A drone's parcel carrier comes up on a line, at any heading, and must end square and locked. Design the body that receives it.

Datum: centre of the mouth; x right, y forward, z up, in mm.

- Carrier probe: 16 diameter, pointed, with a 3 × 24 cross pin that must end along x at z = 68. The line runs up through the middle.
- Entry ring, supplied: throat 25, rim 40, z 0 to 9, and a 29 spigot up to z = 16.
- Floor hole, 43 across, at z = 71.
- Winch plates at x = ±20; M4 bolts at (y, z) = (−17, 81) and (18, 97).
- Lock solenoid 16 × 30 × 14, centred at y = 45, z = 86, with a 6 mm bolt toward the probe; M3 threads below at y = 37.5 and 52.5.
- Sensor barrel, 6.5, from the rear at z = 92.
- Load cell on top at z = 113; M4 at y = 75 and 90.
- The bolt bears 168 N at worst. Outdoors. 100 a year.

Turning the carrier needs no motor if the lift does it. Two teeth, at front and rear, have helical flanks of 40 to 45°; the rising pin slides along them into slots 3.6 mm wide that lie along x. One tooth starts 2.5 mm lower than the other, so the pin cannot balance on both tips.

Helical flanks, crossing bores and a long bracket in one piece make this a job for powder-printed PA12. It also keeps probe, bolt and sensor in line without adjustment.

The throat is 25.4 mm for the 24 mm pin. Above the teeth a 17 mm bore steadies the probe. The lower tube is 39.5 mm, so it passes the floor's hole. The solenoid slides in from the front through a tunnel.

The lock bolt runs in a 6.3 mm hole, 16.5 mm long. With the load about 2 mm inside the bore, the pressure at the hole's edge is 168 / (6 × 16.5) × 4.8 = 8 MPa, still little for this nylon. The load cell's screws are sunk from below, under 6 mm of material.

The model, in CadQuery:

```python
"""Dock. Turns the carrier's probe square and guides it to the lock bolt, and carries solenoid and load cell; the origin is the middle of the bell's mouth."""

import math
import cadquery as cq

M3_CLEAR = 3.4
M4_CLEAR = 4.5
BOND = 0.2  # play of a tube in a printed seat
CHEEK_IN = 20
LINE_Y = 25
CELL, CELL_Y, CELL_Z, CELL_HOLES = (12.7, 80), 40, 500, (5, 20, 60, 75)  # bar load cell
FORK_T = 6
DOCK_D, DOCK_MOUTH, DOCK_BASE, DOCK_TOP, DOCK_BLOCK = 40, 387, 461, 492, (2, 50)
DOCK_BOLTS = [(8, 468), (43, 484)]
THROAT_D, BELL_H, BELL_SPIGOT = 25, 9, (29, 7)
CAM_PEAKS = (435, 437.5)
CAM_ROOT = 452
CAM_SLOT = 3.6
PROBE_PIN_Z = 455
HOME_SENSOR = (6.5, 24)
HOME_Z = 479
SOLENOID = (16, 30, 14)
SOLENOID_Y = 70
BOLT_Z = 473
BOLT_D = 6
PROBE_D = 16


def polar(radius, degrees):
    return radius * math.cos(math.radians(degrees)), radius * math.sin(math.radians(degrees))


def block(x, y, z):
    """A box between pairs of limits."""
    return cq.Workplane("XY", origin=(sum(x) / 2, sum(y) / 2, sum(z) / 2)).box(x[1] - x[0], y[1] - y[0], z[1] - z[0])


def cylinders(plane, origin, diameter, length, points=((0, 0),), both=False):
    """Cylinders that stand on the points of a plane."""
    return cq.Workplane(plane, origin=origin).pushPoints(points).circle(diameter / 2).extrude(length, both=both)


def cam_tooth(heading, peak):
    """A tooth with two helical flanks, which turn the probe's pin toward the slots."""
    levels = []
    for k in range(5):
        half, z = 2 + 20.5 * k, peak + (CAM_ROOT - peak) * k / 4 - DOCK_MOUTH
        corners = [polar(6, heading - half), *[polar(16, heading + half * j / 3) for j in (-3, -1, 1, 3)], polar(6, heading + half)]
        levels.append(cq.Wire.makePolygon([cq.Vector(x, y, z) for x, y in corners], close=True))
    return cq.Workplane(obj=cq.Solid.makeLoft(levels))


base, top, bore = DOCK_BASE - DOCK_MOUTH, DOCK_TOP - DOCK_MOUTH, PROBE_D / 2 + 0.5
near, far, end = DOCK_BLOCK[0] - LINE_Y, DOCK_BLOCK[1] - LINE_Y, CELL_Y + CELL[1] + 2 - LINE_Y
bed, peak, root = BOLT_Z - SOLENOID[2] / 2 - DOCK_MOUTH, CAM_PEAKS[0] - DOCK_MOUTH, CAM_ROOT - DOCK_MOUTH

dock = (
    block((-CHEEK_IN, CHEEK_IN), (near, far), (base, top))
    .union(block((-13, 13), (far, end), (base, top - 4)))
    .union(block((-9, 9), (end - 28, end), (base, CELL_Z - DOCK_MOUTH)))
    .cut(block((-9, 9), (far, end - 28), (bed, top)))
    .cut(block((-9, 9), (far, end), (bed, bed + SOLENOID[2] + 2)))  # the solenoid slides in from the front
    .union(cylinders("XY", (0, 0, BELL_H), DOCK_D - 0.5, base - BELL_H))
    .cut(cylinders("XY", (0, 0, BELL_H), BELL_SPIGOT[0] + BOND, BELL_SPIGOT[1] + BOND))
    .cut(cylinders("XY", (0, 0, 0), THROAT_D + 0.4, root))
)
for heading, z in zip((90, 270), CAM_PEAKS):
    dock = dock.union(cam_tooth(heading, z))

probe_bore = (
    cq.Workplane("XZ")
    .polyline([(0, peak - 4), (THROAT_D / 2, peak - 4), (bore, peak + 4), (bore, top), (0, top)])
    .close()
    .revolve(360, (0, 0, 0), (0, 1, 0))
)
bolt_points = [(y - LINE_Y, z - DOCK_MOUTH) for y, z in DOCK_BOLTS]
solenoid_points = [(0, SOLENOID_Y - LINE_Y + y) for y in (-7.5, 7.5)]
cell_points = [(0, CELL_Y - LINE_Y + hole) for hole in CELL_HOLES[2:]]
dock = (
    dock.cut(probe_bore)
    .cut(block((-THROAT_D / 2 - 0.5, THROAT_D / 2 + 0.5), (-CAM_SLOT / 2, CAM_SLOT / 2), (root - 4, PROBE_PIN_Z + 6 - DOCK_MOUTH)))
    .cut(cylinders("XZ", (0, 0, BOLT_Z - DOCK_MOUTH), BOLT_D + 0.3, -far))
    .cut(cylinders("XZ", (0, 0, HOME_Z - DOCK_MOUTH), HOME_SENSOR[0] + BOND, -near))
    .cut(cylinders("YZ", (0, 0, 0), M4_CLEAR, 2 * CHEEK_IN, bolt_points, both=True))
    .cut(cylinders("XY", (0, 0, base), M3_CLEAR, bed - base, solenoid_points))
    .cut(cylinders("XY", (0, 0, base), M4_CLEAR, 50, cell_points))
    .cut(cylinders("XY", (0, 0, base), 10, CELL_Z - DOCK_BASE - FORK_T, cell_points))
)

result = dock
```
